A servo motor stands upright on the deck of a swinging iron housing and drives gears in the grease below. We need the piece between motor and deck; 1,000 a year, one per machine.

Zero is the deck's underside, up is positive. The deck is 16 mm thick with a Ø166 bore. Below it is a Ø194 recess, 10 mm deep, with eight M6 threads on Ø180, reached from below. The motor's face must lie at +19 mm. The motor has a Ø110 pilot, 5 mm high, four M8 screws on Ø145, a 130 mm square flange and a mass of 7.3 kg. A Ø35 track on its shaft takes a 35 × 52 × 7 lip seal. The gear on the shaft is smaller than that track and leaves with the motor. Other gears reach up to −31 mm.

Peak motor torque is 12 N m. No grease may leak, but old grease must have a way out beside the motor.

Concentricity decides this one: motor pilot, shaft seal and outer pilot share an axis with the gears. All are round, so the piece is turned from 6061-T6, with these seats cut in one chucking. Strength is no issue at 12 N m.

It enters from below. A 10 mm flange fills the recess and takes eight M6 screws, and a Ø165.8 neck rises through the deck to +19 mm. An O-ring groove in the neck, Ø162 and 3.4 mm wide, squeezes a 2.5 mm cord by 20 %.

Inside, the steps run down from the motor: Ø110 × 6 for its pilot, Ø52 for the seal, then Ø44, which leaves a shoulder under the seal and lets the gear pass.

The motor's M8 threads are 15 mm deep, blind, so they need no sealing. At 75 mm radius, outside the motor's flange, a 4 mm hole runs right through for old grease, with an M6 thread on top for a plug.

CAD program (OpenSCAD, mm):

```openscad
// Motor base, the same way up as in the brief; the deck's underside, zero there, is at z = 229 here.

$fn = 96;
TURNED_FN = 360;
eps = 0.01;

LEAD_IN = 0.5;
WIDE_FIT = 0.08;  // off the flange's diameter, so that it enters the recess
PITCH_M6 = 1;
PITCH_M8 = 1.25;
ORING_Z = 8;
GROOVE_W = 3.4;
GROOVE_DEPTH = 2;
CLEARANCE_M6 = 6.6;

BIG_MOTOR_Z = 136;  // height of the motor's face from the reducer's carrier's face
GREASE_WAY = 4;  // grease goes in through the carrier, passes discs and planets, and comes out beside the motor
MEDIUM_CIRCLE = 145;  // 1.3 kW motor
MEDIUM_PILOT = 110;
MOTOR_SEAL_D = 52;
MOTOR_SEAL_DEPTH = 17;
SWIVEL_Z = 112;  // face of the reducer's carrier
DECK_Z = 245;
DECK_T = 16;
SWIVEL_MOTOR_Z = SWIVEL_Z + BIG_MOTOR_Z;
GREASE_R = 75;
MOTOR_BASE_D = 194;
MOTOR_BASE_T = 10;
DECK_BORE = 166;
CEILING_Z = DECK_Z - DECK_T;
MOTOR_BASE_START = CEILING_Z - MOTOR_BASE_T;

// steps: [diameter, z at which it ends]
MOTOR_BASE_OUTSIDE = [
    [MOTOR_BASE_D - WIDE_FIT, CEILING_Z],
    each grooved(DECK_BORE, 0.2, CEILING_Z, SWIVEL_MOTOR_Z)
];
MOTOR_BASE_INSIDE = [
    [44, SWIVEL_MOTOR_Z - MOTOR_SEAL_DEPTH],
    [MOTOR_SEAL_D, SWIVEL_MOTOR_Z - 6],
    [MEDIUM_PILOT, SWIVEL_MOTOR_Z]
];

// The steps of a pilot with its O-ring groove.
function grooved(bore_d, play, start, end) = [
    [bore_d - play, start + ORING_Z - GROOVE_W / 2],
    [bore_d - 2 * GROOVE_DEPTH, start + ORING_Z + GROOVE_W / 2],
    [bore_d - play, end]
];

// The lead-in on step k, at its corner towards step j.
function lead_in(steps, k, j, side) =
    j < 0 || j >= len(steps) || side * (steps[k][0] - steps[j][0]) / 2 >= 1 ? LEAD_IN : 0;

// The [radius, z] line of stepped diameters, outside (side 1) or inside (-1), with a lead-in on every open corner.
function stepped(start, steps, side) = [
    for (k = [0 : len(steps) - 1])
        let (
            r = steps[k][0] / 2,
            low = k == 0 ? start : steps[k - 1][1],
            high = steps[k][1],
            a = lead_in(steps, k, k - 1, side),
            b = lead_in(steps, k, k + 1, side)
        )
        each [
            if (a > 0) [r - side * a, low],
            [r, low + a],
            [r, high - b],
            if (b > 0) [r - side * b, high]
        ]
];

function reversed(line) = [for (i = [len(line) - 1 : -1 : 0]) line[i]];

// Revolves a turned piece.
module turn(start, outside, inside) {
    rotate_extrude($fn = TURNED_FN)
        polygon(concat(stepped(start, outside, 1), reversed(stepped(start, inside, -1))));
}

// Places children evenly spaced on a bolt circle.
module ring(z, circle, count, start = 0) {
    for (k = [0 : count - 1])
        rotate([0, 0, start + 360 * k / count])
            translate([circle / 2, 0, z])
                children();
}

// A through hole, down from its face.
module clear(d, depth) {
    translate([0, 0, -depth - eps])
        cylinder(d = d, h = depth + 2 * eps);
}

// A blind tapped hole, down from its face, with the drill that goes before the tap.
module tapped(size, depth, pitch) {
    pilot_d = round((size - pitch + 0.001) * 10) / 10;
    pilot_depth = depth + 2 * pitch;
    translate([0, 0, -depth])
        cylinder(d = size, h = depth + eps);
    translate([0, 0, -pilot_depth])
        cylinder(d = pilot_d, h = pilot_depth + eps);
}

difference() {
    turn(MOTOR_BASE_START, MOTOR_BASE_OUTSIDE, MOTOR_BASE_INSIDE);

    // flange
    ring(CEILING_Z, 180, 8, 22.5)
        clear(CLEARANCE_M6, MOTOR_BASE_T);

    // motor
    ring(SWIVEL_MOTOR_Z, MEDIUM_CIRCLE, 4, 45)
        tapped(8, 15, PITCH_M8);

    // grease and grease way
    translate([GREASE_R, 0, SWIVEL_MOTOR_Z]) {
        tapped(6, 12, PITCH_M6);
        clear(GREASE_WAY, SWIVEL_MOTOR_Z - MOTOR_BASE_START);
    }
}
```
